Our transformer tank is deeper at the top than at the bottom. This part closes the step between the two, as a horizontal floor under the upper bay.

Datum: the inner face of the lower wall, at its top edge. The lower wall is 15 mm thick and carries the part on that edge. The bay's outer wall rises with its inner face 375 mm out; it is 860 mm high and welded rigidly to this part. The end walls are 1520 mm apart inside; the one at the low-voltage end is stainless steel 304. Under the bay, all three walls end level with the datum. Two 12 mm gussets are welded below, 380 mm either side of the middle.

Load: 69 kPa plus 6 kPa of fluid from above, or full vacuum during filling. In vacuum the tall outer wall also bends this part's edge with about 6.2 N·m per millimetre of length. Outdoors, welded leak-tight, 150 a year.

The pressure on the part itself is mild. Across the 360 mm between the walls, a 15 mm plate sees 0.101 × 360²/(2 × 15²) = 29 MPa. The bending that the outer wall brings into the corner decides the thickness: 6200 × 6/15² = 165 MPa, 0.70 of the yield of S235. A 12 mm plate would reach 258 MPa and yield, so 15 mm it is.

The outline is a plain rectangle, 375 × 1520 mm, laser-cut. It needs no folds or holes: the inner long edge rests on the lower wall, and the other three edges butt on their neighbours. The underside lies flush with the lower edges of those walls, so a fillet fits only inside, and at the outer wall even one with a 10 mm throat would see 6200 × 6/10² = 372 MPa. These three edges are therefore bevelled at 45° from below after cutting, and welded through the full thickness. The inner long edge ends flush with the lower wall's inner face, so there a fillet fits only below, and one with a 5 mm throat would see 0.101 × 360²/(2 × 5²) = 262 MPa from the vacuum on the part alone. The lower wall's top edge is therefore bevelled from outside, and this seam is welded through as well. Mild steel welds directly to the tank's mild steel walls; the seam on the stainless end wall takes a 309L filler. The part is painted with the tank.

The part in OpenSCAD (millimetres):

```openscad
// Bay floor. The origin is the middle of its underside, 187.5 mm out from the brief's datum.

$fn = 96;

TANK_L = 1550;
WALL = 15;
INNER_L = TANK_L - 2 * WALL;
BAY_D = 375;

// A flat piece on z = 0.
module plate(wide, high, thick) {
    translate([-wide / 2, -high / 2, 0])
        cube([wide, high, thick]);
}

plate(BAY_D, INNER_L, WALL);
```
